A robot's right shoulder has a ball-shaped cap, fixed to the inner link, and below it a drive that turns the arm about its own length. The rear half of that lower part needs a cover that swings with the arm.

Datum: centre of the arm's sideways swing; x forward along that axis, y outward, z down the arm as negative.

- Ball cap: up to 38 mm radius about the x axis. Toward the body it runs out in a neck, whose upper corner stands 51 mm from the axis. The cover swings round the ball, close but never touching: outward to 129°, and inward until the arm meets the body, long before the controller's limit of -91°.
- The drive is 60 mm in diameter, along z at y = 6, with its lower face at z = -103. A metal cup of 31.4 mm radius closes its upper end.
- One tapped M3 seat on the cup, at (-31, 6, -48.2), facing rearward.
- A front cover meets it at x = 0.
- The upper arm's round cover, 33 mm in radius, turns just below z = -103.
- 1,000 a year; light knocks.

The ball shapes the upper edge. I cut the cover with the ball's own profile, turned about the swing axis and enlarged by about 0.5 mm, so the gap stays the same through the whole swing. A sloping cut removes what would stand behind the ball and leaves the cover higher on the outer side than toward the body.

At the bottom the section is round, 33.5 mm in radius about y = 6, and ends at z = -102.9. It stays flush with the arm's cover however that turns. A 2 mm wall leaves 1.5 mm round the drive.

The seat allows only one screw. That is enough for a light shell that also lies round the cup and against the front cover, but a hard knock could turn it slightly. About 1° already brings its rim onto the ball, and with plain flanks the drive stops it only after more than 2°. So each flank has a rib inside at z = -85, that ends 0.2 mm short of the drive and keeps the turn to about 0.3°. It runs from the seam straight back until it meets the curving wall, as a shorter one would catch on the tool's core. The M3 head sits in a well on a 9.5 mm boss.

It is moulded in PC-ABS and leaves the tool rearward, with its flanks leaning by 1.5°.

The model, in CadQuery:

```python
"""Right rear shoulder cover. The left one is drawn, with y outward, and then mirrored: in the result, outward is -y."""

import math
import cadquery as cq

UPPER_ARM, UPPER_ARM_OFFSET = 103, 6

WALL, SEAM = 2, 0.2
SKIN_DRAFT = 1.5
DRAFT = 0.75
LEAN, TAPER = (math.tan(math.radians(angle)) for angle in (SKIN_DRAFT, DRAFT))
DELTOID_SKIN = [(-102.9, -33.5, 33.5, -27.5, 39.5, 2), (-58, -36, 35.5, -28, 40, 3.3), (-36, -40.5, 36, -31, 40, 3.3), (39.2, -43.3, 36.5, -39, 39, 3.3)]  # z, x0, x1, y0, y1, exponent
DELTOID_END = 39


def superellipse(angle, n):
    c, s = math.cos(math.radians(angle)), math.sin(math.radians(angle))
    r = (abs(c) ** n + abs(s) ** n) ** (-1 / n)
    return r * c, r * s


def rounded(row, depth):
    """Rows that close the upper end over depth: the section turned about x."""
    z, x0, x1, y0, y1, n = row
    x, y, out = (x0 + x1) / 2, (y0 + y1) / 2, []
    for f in (1, 0.99, 0.97, 0.93, 0.87, 0.8, 0.7, 0.6, 0.5, 0.4, 0.3, 0.2):
        crown = (1 - (1 - f * f) ** (n / 2)) ** (1 / n)
        out.append((z - depth * (0.98 - math.sqrt(1 - f * f)), x + (x0 - x) * crown, x + (x1 - x) * crown, y + (y0 - y) * f, y + (y1 - y) * f, 2 + (n - 2) * f ** 3))
    return out


def even(rows, count=18):
    """Rows at even steps, on curves that pass through the given ones and never overshoot them."""
    steps = [math.hypot(b[0] - a[0], max(abs(v - u) for u, v in zip(a[1:5], b[1:5]))) for a, b in zip(rows, rows[1:])]
    steps = [h ** 0.75 for h in steps]
    rates = [[(v - u) / h for u, v in zip(a, b)] for a, b, h in zip(rows, rows[1:], steps)]
    slopes = [rates[0], *([2 * p * q / (p + q) if p * q > 0 else 0 for p, q in zip(a, b)] for a, b in zip(rates, rates[1:])), rates[-1]]
    out = []
    for i in range(count):
        s, k = i * sum(steps) / (count - 1), 0
        while k < len(steps) - 1 and s > steps[k]:
            s, k = s - steps[k], k + 1
        t, h = s / steps[k], steps[k]
        out.append([(1 + 2 * t) * (1 - t) ** 2 * a + t * (1 - t) ** 2 * h * p + t * t * (3 - 2 * t) * b + t * t * (t - 1) * h * q for a, b, p, q in zip(rows[k], rows[k + 1], slopes[k], slopes[k + 1])])
    return out


def stations(skin, wall):
    """The rows of a loft; with wall, those of the room inside it, which runs past an open end."""
    last = len(skin) - 1

    def slope(k, i):
        a, b = skin[max(k - 1, 0)], skin[min(k + 1, last)]
        return (b[i] - a[i]) / (b[0] - a[0])

    rows = [(r[0], *(r[i] + wall * math.hypot(1, slope(k, i)) * (1 if i % 2 else -1) for i in range(1, 5)), r[5]) for k, r in enumerate(skin)]
    if wall:
        rows[0] = [size - 0.5 * slope(0, i) for i, size in enumerate(rows[0])]
    z, *section = rows[-1]
    return even(rows[:-1] + rounded((z - wall, *section), DELTOID_END - wall), 16)


def half_body(skin, wall=0):
    """What lies behind a skin's seam. Flanks and closed ends lean in from the seam and the rim of an open end leans out, so that a straight mould leaves them."""
    rows, sections = stations(skin, wall), []

    def depth(row):
        return (row[2] - row[1]) / 2 + wall

    def lean(row, v):
        return LEAN * (v - 0.4 * depth(row))

    for row in rows:
        z, x0, _, y0, y1, n = row
        share, reach, foot, points = (z - rows[0][0]) / (rows[-1][0] - rows[0][0]), abs(x0), -0.1 * (1 + wall), []
        for across, out in (superellipse(10 * k, n) for k in range(19)):
            v = foot + (reach - foot) * out
            u = (y0 + y1 + (y1 - y0) * across) / 2 - across * lean(row, v)
            rim = (1 - share) * TAPER * (depth(rows[0]) - v)
            points.append(cq.Vector(-v, u, z + rim - share * lean(rows[-1], v)))
        curve = cq.Edge.makeSpline(points, parameters=[float(k) for k in range(19)])
        sections.append(cq.Wire.assembleEdges([curve, cq.Edge.makeLine(points[-1], points[0])]))
    return cq.Workplane(obj=cq.Solid.makeLoft(sections))


FAR = 400
COVER_SCREW_CLEARANCE = 3.4
BOSS = 9.5
WELL = 6.3
WELL_FLOOR = 1.5

DRIVE_R = 30
Z_BOARD = -46
BOARD_T = 1.6
BOARD_PLAY = 0.2
BOARD_TOP = Z_BOARD - BOARD_T - BOARD_PLAY

ARM_FACE = 24
ARM_PLATE = 7
SHOULDER_BALL = [(-41.4, 6), (-41, 12), (-39.9, 19), (-37, 27), (-31.8, 32.6), (-19, 36.6), (-3, 38), (10, 37.5), (ARM_FACE - 0.8, 36.2)]
SHOULDER_BALL_WIDTHS = [(6.9, 2.1), (13.8, 4.1), (21.8, 6.4), (31, 9), (37, 11), (41, 12), (41.5, 12.5), (41.2, 12), (40, 11)]
BALL_GAP = 0.5

# cover seat behind the cup, facing -x
SEAT = cq.Vector(-(ARM_FACE + ARM_PLATE), UPPER_ARM_OFFSET, -UPPER_ARM - (BOARD_TOP - 7))
BACK = cq.Vector(-1, 0, 0)


def post(d, start, end):
    """A moulded round outward from the seat, which widens from d at its start."""
    return cq.Solid.makeCone(d / 2, d / 2 + TAPER * (end - start), end - start, SEAT + BACK * start, BACK)


def shell(skin):
    """Half a skin, hollowed, with a boss and a well over the seat."""
    room = half_body(skin, WALL).cut(cq.Workplane(obj=post(BOSS, 0, 60)))
    beyond_seam = cq.Workplane("YZ", origin=(-SEAM, 0, 0)).rect(2 * FAR, 2 * FAR).extrude(FAR)
    screw = cq.Solid.makeCylinder(COVER_SCREW_CLEARANCE / 2, WELL_FLOOR + 1, SEAT - BACK, BACK)
    return (
        half_body(skin)
        .cut(room)
        .cut(beyond_seam)
        .cut(cq.Workplane(obj=post(WELL, WELL_FLOOR, 60)))
        .cut(cq.Workplane(obj=screw))
    )


def shoulder_opening():
    """The opening for the arm, which narrows toward the back."""
    corners = [(-60, -44.3), (-19, -38), (7, -15), (60, -7), (60, 60), (-60, 60)]
    outline = (
        cq.Sketch()
        .polygon(corners + corners[:1])
        .vertices(cq.selectors.NearestToPointSelector((-19, -38, 0)))
        .fillet(20)
        .reset()
        .vertices(cq.selectors.NearestToPointSelector((7, -15, 0)))
        .fillet(40)
        .reset()
    )
    return cq.Workplane("YZ").placeSketch(outline).extrude(45, taper=DRAFT).mirror("YZ")


def shoulder_ball():
    """The room in which the shoulder's ball turns."""
    rows = [(*a, *b) for a, b in zip(SHOULDER_BALL, SHOULDER_BALL_WIDTHS)]
    crown = [(x + BALL_GAP * (x + 8) / 32, r + BALL_GAP) for x, r, *_ in even(rows, 14)]
    return (
        cq.Workplane("XZ")
        .moveTo(crown[0][0], 0)
        .lineTo(*crown[0])
        .spline(crown[1:], includeCurrent=True)
        .lineTo(crown[-1][0], 0)
        .close()
        .revolve(360, (0, 0, 0), (1, 0, 0))
    )


RIB_Z, RIB_T, RIB_BACK, DRIVE_GAP = -85, 1.5, -20, 0.2  # at RIB_BACK the wall has already closed in past the ribs


def drive_ribs():
    """One inside each flank of the rear cover. They meet the drive before the cover, turning about its one screw, meets the ball."""
    inner = DRIVE_R + DRIVE_GAP - TAPER * (-SEAM - RIB_BACK)  # the draft opens this to the full gap at the seam
    return (
        cq.Workplane("YZ", origin=(RIB_BACK, 0, 0))
        .pushPoints([(UPPER_ARM_OFFSET + t * (inner + 45) / 2, RIB_Z) for t in (1, -1)])
        .rect(45 - inner, RIB_T)
        .extrude(-SEAM - RIB_BACK, taper=DRAFT)
        .intersect(half_body(DELTOID_SKIN, WALL / 2))
    )


# The rim closes round the shoulder's ball
rear_shoulder_cover = (
    shell(DELTOID_SKIN)
    .union(drive_ribs())
    .cut(shoulder_opening())
    .cut(shoulder_ball())
)

result = rear_shoulder_cover.mirror("XZ")
```
